- The frame inside a humanoid robot's foot: it joins the sole to the ankle's cross and takes the pull of two ankle rods. 100 a year, dry floors.
- Datum: ankle centre; y backward, z up.
- Sole: flat top at z = -62, from y = -165 to 75, 105 wide at the ball. A shoe shell with a 2.5 wall stands on its edge.
- Shoe: its inside falls from z = -26.5 at y = -69.5 to z = -43.5 at y = -143.5. A slot in its top is open for x = ±15, y = -30 to 57.
- Cross: 10 mm roll pins along y, in flanged bushes 12 outside with 1 mm flanges; the cross ends at y = ±17.9.
- Rods: their balls sit at x = ±40, y = 46, z = 0, on a 12.04 mm bar. Up to 3 kN each.
- Shin fork: cheeks at x = ±22, roof at z = 30. The foot pitches ±39 and rolls ±15 degrees.
- Toe edge: 1.0 kN upward.

Everything meets on one narrow line over the sole, so I make a flat plate with a spine on it: two lugs for the cross, and a heel block for the bar. It's milled in 7075-T6 from one block, which keeps the pin and bar bores true to each other.

The plate is 4.5 thick and stops 6 mm inside the sole's edge, leaving a land for the shoe. Ahead of the spine, at y = -120, 1.0 kN at the toe bends a section 77 wide by 45 N m: about 173 MPa.

The spine is 28 wide, hollowed to 4 mm walls, and slopes down under the shoe. The lugs are 10 thick and end 13 above the axis. At 39 degrees their corners rise to 28.4, just under the fork's roof at 30. The bar is pressed into the heel block. A 12 mm hole runs lengthwise through that block, so that the reamer and the rear roll pin can pass before the bar goes in.

CAD program (build123d, mm):

```python
"""Foot frame."""

import math
from build123d import *

ANKLE_Z = 70
X, Y, Z = Vector(1, 0, 0), Vector(0, 1, 0), Vector(0, 0, 1)
HERE = Location()
CUT = Mode.SUBTRACT


def frame(origin, z, x=None):
    """A place whose z axis, and x axis if given, point as stated."""
    return Location(Plane(origin, x_dir=x, z_dir=z))


def disc(diameter, u=0, v=0):
    return Face(Wire.make_circle(diameter / 2, Plane((u, v, 0))))


def outline(corners):
    """A face inside the corners (u, v) or (u, v, radius)."""
    points, edges, ends = [Vector(c[0], c[1]) for c in corners], [], []
    for k, (corner, here) in enumerate(zip(corners, points)):
        if len(corner) < 3 or not corner[2]:
            ends.append((here, None, here))
            continue
        back, ahead = (points[k - 1] - here).normalized(), (points[(k + 1) % len(points)] - here).normalized()
        half = math.acos(back.dot(ahead)) / 2
        reach, rise = corner[2] / math.tan(half), corner[2] / math.sin(half) - corner[2]
        ends.append((here + back * reach, here + (back + ahead).normalized() * rise, here + ahead * reach))
    for k, (start, middle, end) in enumerate(ends):
        if (ends[k - 1][2] - start).length > 1e-6:
            edges.append(Edge.make_line(ends[k - 1][2], start))
        if middle is not None:
            edges.append(Edge.make_three_point_arc(start, middle, end))
    face = Face(Wire(edges))
    return face if face.normal_at().Z > 0 else -face


def both_sides(half):
    """The corners of a symmetric outline, from those of its +u half."""
    return [*half, *((-c[0], *c[1:]) for c in reversed(half) if c[0])]


def rectangle(u0, u1, v0, v1, radius=0):
    return outline([(u0, v0, radius), (u1, v0, radius), (u1, v1, radius), (u0, v1, radius)])


def along_z(sketch, z0, z1, mode=Mode.ADD, at=HERE):
    """Extrudes a sketch in (x, y)."""
    return extrude(at * Pos(0, 0, z0) * sketch, z1 - z0, dir=at.z_axis.direction, mode=mode)


def along_x(sketch, x0, x1, mode=Mode.ADD, at=HERE):
    """Extrudes a sketch in (y, z)."""
    return along_z(sketch, x0, x1, mode, at * Location(Plane.YZ))


def along_y(sketch, y0, y1, mode=Mode.ADD, at=HERE):
    """Extrudes a sketch in (x, z)."""
    return along_z(sketch, -y1, -y0, mode, at * Location(Plane.XZ))


def pegs(places, diameter, z0, z1, mode=Mode.ADD):
    """A cylinder along the z axis of each place."""
    with Locations(*(place * Pos(0, 0, (z0 + z1) / 2) for place in places)):
        Cylinder(diameter / 2, abs(z1 - z0), mode=mode)


def holes(places, diameter, z0, z1):
    pegs(places, diameter, z0, z1, CUT)


def inset(corners, wall):
    """The corners of an anticlockwise outline, moved inward by a wall."""
    points, moved = [Vector(c[0], c[1]) for c in corners], []
    for k, (corner, here) in enumerate(zip(corners, points)):
        a, b = Z.cross((here - points[k - 1]).normalized()), Z.cross((points[(k + 1) % len(points)] - here).normalized())
        point = here + (a + b) * (wall / (1 + a.dot(b)))
        moved.append((point.X, point.Y, max(corner[2] - math.copysign(1, a.cross(b).Z) * wall, 1) if len(corner) > 2 else 0))
    return moved


BUSH_OD = 12
HALF_TURN = Rot(0, 0, 180)
CROSS_LUGS = (19, 29)
HEEL_LEVER = 46
BAR_D = 12
SOLE = 8
FOOT_PLATE = 4.5
SHOE_ROWS = [(SOLE, -165, 54, 38, 75), (19, -161, 52, 37, 74), (29, -146, 48, 35, 73), (37, -123, 43, 33, 71), (42, -98, 38, 31, 69), (46, -72, 33, 29, 66)]


def bush_seats(half_gap, way):
    return [frame(way * half_gap * s, -way * s) for s in (1, -1)]


def shoe_section(height, toe, ball, heel_width, heel, wall=0):
    corners = both_sides([(0.6 * ball, toe, 0.62 * ball), (ball, 0.52 * toe, 1.5 * ball), (heel_width, heel - 22, 0.9 * heel_width), (0.5 * heel_width, heel, 0.7 * heel_width)])
    return Plane.XY.offset(height - ANKLE_Z), inset(corners, wall)


def cross_lug_outline(foot):
    return outline(both_sides([(14, foot), (14, 13, 13.5)]))


def cross_lugs(foot):
    """The two lugs that carry a cross's roll pins, rising from z = foot."""
    for side in (HERE, HALF_TURN):
        along_y(cross_lug_outline(foot), *CROSS_LUGS, at=side)
    holes(bush_seats(CROSS_LUGS[0], Y), BUSH_OD, -10, 0)


bottom = SOLE - ANKLE_Z
top = bottom + FOOT_PLATE
with BuildPart() as foot:
    along_z(outline(shoe_section(*SHOE_ROWS[0], wall=6)[1]), bottom, top)
    along_x(outline([(-120, top), (HEEL_LEVER + 10, top), (HEEL_LEVER + 10, -30), (-45, -30), (-120, top + 5)]), -14, 14)
    along_z(Sketch([rectangle(-10, 10, -110, -38, 6.5), rectangle(-10, 10, -16, 16, 6.5)]), top, 0, CUT)
    along_x(outline([(HEEL_LEVER - 10, -30), (HEEL_LEVER + 10, -30), (HEEL_LEVER + 10, 10, 9.9), (HEEL_LEVER - 10, 10, 9.9)]), -14, 14)
    along_y(rectangle(-20, 20, -2, 20) - cross_lug_outline(-30), 0, HEEL_LEVER + 10, CUT)
    gap = HEEL_LEVER - 10 - CROSS_LUGS[1]
    along_x(rectangle(CROSS_LUGS[1], HEEL_LEVER, -30, -20) - disc(gap, CROSS_LUGS[1] + gap / 2, -20), -14, 14)
    cross_lugs(-30)
    holes([frame((0, HEEL_LEVER, 0), X)], BAR_D, -14, 14)
    holes([frame((0, HEEL_LEVER, 0), Y)], BUSH_OD, -11, 11)  # reamer and pin pass here

result = foot.part
```
